An outer wing of a search drone slides sideways onto the centre section, and its innermost rib holds everything that makes the connection; with two wings to an aircraft, 100 ribs are needed a year. From a datum on the chord plane, y aft and z up, it carries a bonded carbon sleeve 18 mm across at y 38, z 1, two steel pins of 3.95 mm at y -126 and 126, z -2.5, a tongue of 14 x 4 mm at y -20, z 0, and an electrical plug 10 mm across at y -56, z 3, between skins whose inner faces are 24.1 mm above and 12.2 mm below the datum at y -96. The sleeve takes the bending; about 1 N m of twist goes through the pins, which bear on tubes whose axes are 23 mm inboard of the wing's root face.

The pins decide the thickness. Twist of 1 N m over pins 252 mm apart puts 4 N on each, with a lever of 23 mm plus half the rib. In a 6 mm rib the pin presses on the edge of its hole with about 6 x 104 N mm / (4 x 6²) = 4 MPa. In a 3 mm rib it would be some four times as much, which plywood does not stand for long.

At 6 mm, plywood is stiff, light and bonds well to the skins, so I see no need for metal. The rim also gives the skins' open ends a 6 mm wide seat.

The laser cuts the outline and the larger openings. The pin holes are drilled in a jig to 4.1 mm, because they must be square to the face. Pins, tongue and plug have 0.1 to 0.2 mm of play in the rib. That lets them settle against their mates on the centre section while the adhesive cures, so each wing slides on freely. The wood needs varnish against damp, except on its bond faces.

CAD program (build123d, mm):

```python
"""Root rib. Pins, tongue and plug are set to their mates by curing against the centre section.

Drawn lying flat: x here is the brief's y (aft), y is its z (up), and z runs through the thickness from the rib's middle plane.
"""

import functools
import math
from bisect import bisect
from build123d import *

PLY, GLUE = 3, 0.15  # ribs and bond line
SKIN = 0.95
INNER = SKIN + GLUE  # depth of whatever is bonded under the skin
CREASE_X = 150
SEAM_X = 332
TIP_X = 918
NOSE_Y, LEAD_Y, TRAIL_Y, TAIL_Y, CONE_END_Y = -380, -170, 198, 222, 293
CHORD = TRAIL_Y - LEAD_Y
SWEEP = 30
EDGE = 1.2  # half of the trailing edge's thickness
LEAD = ((-15, -378), (0, NOSE_Y), (15, -378), (30, -371), (44, -358), (56, -338), (66, -311), (77, -278), (90, -244), (106, -213), (127, -187), (CREASE_X, LEAD_Y))
TRAIL = ((-40, 232), (0, 236), (40, 232), (60, TAIL_Y), (80, 210), (108, 202), (CREASE_X, TRAIL_Y), (SEAM_X, TRAIL_Y))
OUTER_TRAIL = ((300, TRAIL_Y), (SEAM_X, TRAIL_Y), (420, 199), (500, 210), (600, 236), (700, 268), (TIP_X, 338), (950, 348))
AEROFOIL = ((0, 0, 0, 0, 0), (2, 9, 6, 8, 5), (6, 16, 9.5, 9, 4), (12, 22, 12, 5, 2), (20, 25, 13, 2, 2), (27, 25, 14, 1, 3),
            (40, 21, 15, 4, 5), (50, 16, 15, 7, 8), (62, 10, 14, 10, 9), (75, 4, 10, 9, 8), (87, 1.5, 5, 5, 5), (100, 0, 0, 0, 0))
BODY = ((NOSE_Y, 1, 0, 0, 3), (-372, 26, 5, 5, 3), (-357, 44, 14, 15, 3.5), (-338, 55, 22, 26, 4), (-305, 67, 32, 38, 4),
        (-255, 83, 41, 48, 4), (-200, 92, 47, 52, 4.5), (-150, 94, 49, 52, 4.5), (-90, 94, 47, 52, 4.5), (15, 92, 38, 47, 4),
        (100, 86, 31, 38, 3.3), (170, 70, 26, 29, 2.8), (TAIL_Y, 52, 24, 24, 2.4), (250, 42, 23, 23, 2.4), (CONE_END_Y, 30, 21, 21, 2.4))
PIN_Y = 126
PIN_Z = -2.5
PIN_D = 4
JOINER_Y = 38
JOINER_Z = 1
JOINER_SLEEVE = 18
TONGUE_Y = -20
TONGUE_WIDE = 14
TONGUE_THICK = 4
WING_PLUG_Y, WING_PLUG_Z = -56, 3
ROOT_RIB_THICK = 6


@functools.cache
def slopes(rows, column):
    rates = [(b[column] - a[column]) / (b[0] - a[0]) for a, b in zip(rows, rows[1:])]
    return [r[0] for r in rows], [rates[0], *(2 * p * q / (p + q) if p * q > 0 else 0 for p, q in zip(rates, rates[1:])), rates[-1]]


def curve(rows, at, column=1):
    """A fair curve through a column of a table, which never overshoots its rows."""
    places, rates = slopes(rows, column)
    k = min(max(bisect(places, at) - 1, 0), len(rows) - 2)
    step = places[k + 1] - places[k]
    t = min(max((at - places[k]) / step, 0), 1)
    return ((1 + 2 * t) * rows[k][column] + t * step * rates[k]) * (1 - t) ** 2 + ((3 - 2 * t) * rows[k + 1][column] + (t - 1) * step * rates[k + 1]) * t * t


ROUND_NOSED = tuple((math.sqrt(row[0] / 100), *row[1:]) for row in AEROFOIL)


def aerofoil(u, side, size=1.0):
    """Height of the section at the share u of its chord."""
    return size * curve(ROUND_NOSED, math.sqrt(u), 1 if side > 0 else 2) + EDGE * u


def edges_at(x, outer):
    """Leading and trailing edge of the outer wing or of the centre section."""
    if outer:
        return LEAD_Y + (x - SEAM_X) * math.tan(math.radians(SWEEP)), curve(OUTER_TRAIL, x)
    return curve(LEAD, abs(x)), curve(TRAIL, abs(x))


def hump(x, y, side, half):
    return curve(BODY, y, 2 if side > 0 else 3) * max(1 - (abs(x) / half) ** curve(BODY, y, 4), 0) ** 1.5


def height(x, y, side, outer=False):
    """Distance of the upper or lower surface from the chord plane: wing and body, blended."""
    lead, trail = edges_at(x, outer)
    u = min(max((y - lead) / (trail - lead), 0), 1)
    if outer:
        return aerofoil(u, side, (trail - lead) / CHORD)
    fairing = max(1 - (x / CREASE_X) ** 2, 0) ** 2 * curve(ROUND_NOSED, math.sqrt(u), 3 if side > 0 else 4)
    return math.hypot(aerofoil(u, side) + fairing, hump(x, y, side, curve(BODY, y)))


def inside(x, y, side, depth=INNER):
    """The same for the surface that lies depth under the skin's outside."""
    outer = x > SEAM_X
    lean_x, lean_y = (height(x + dx, y + dy, side, outer) - height(x - dx, y - dy, side, outer) for dx, dy in ((0.5, 0), (0, 0.5)))
    lean = max(math.hypot(lean_x, lean_y), 1e-9)
    turns = (math.atan(lean) * share for share in (0.9, 1, 1.1, 1.2, 1.35))
    return min(height(x - lean_x / lean * depth * math.sin(a), y - lean_y / lean * depth * math.sin(a), side, outer) - depth * math.cos(a) for a in turns)


def contour(start, end, side, x=None, y=None, thick=PLY, depth=INNER):
    """Points under the skin along a rib at x or a former at y, clear of it on both faces."""
    count = max(round(abs(end - start) / (14 if y is None else 6)), 8)
    shares = [k / count for k in range(count + 1)]
    places = [start + (end - start) * (s if x is None else s * s * (2 - s)) for s in shares]
    return [(v, side * min(inside(*((v, y + d) if x is None else (x + d, v)), side, depth) for d in (-thick / 2, thick / 2))) for v in places]


def rib_outline(start, end, top=None, **where):
    """The room between the shells, or between the lower one and the level top."""
    lower = contour(start, end, -1, **where)
    upper = contour(start, end, 1, **where) if top is None else [(start, top), (end, top)]
    with BuildSketch() as outline:
        with BuildLine():
            Spline(*lower)
            Line(lower[-1], upper[-1])
            Spline(*upper[::-1]) if top is None else Line(*upper)
            Line(upper[0], lower[0])
        make_face()
    return outline.sketch


def seam_rib(x, thick, pin_hole, tongue_play):
    with BuildSketch() as outline:
        add(rib_outline(edges_at(x + thick / 2, x > SEAM_X)[0] + 3, 172, x=x, thick=thick))
        with Locations((JOINER_Y, JOINER_Z)):
            Circle(JOINER_SLEEVE / 2 + 0.05, mode=Mode.SUBTRACT)
        with Locations((PIN_Y, PIN_Z), (-PIN_Y, PIN_Z)):
            Circle(pin_hole / 2, mode=Mode.SUBTRACT)
        with Locations((TONGUE_Y, 0)):
            Rectangle(TONGUE_WIDE + tongue_play, TONGUE_THICK + tongue_play, mode=Mode.SUBTRACT)
        with Locations((WING_PLUG_Y, WING_PLUG_Z)):
            Circle(5.05, mode=Mode.SUBTRACT)
    return outline.sketch


outline = seam_rib(SEAM_X + ROOT_RIB_THICK / 2, ROOT_RIB_THICK, PIN_D + 0.1, 0.2)
thick = ROOT_RIB_THICK

with BuildPart() as piece:
    extrude(outline, amount=thick / 2, both=True)

result = piece.part
```
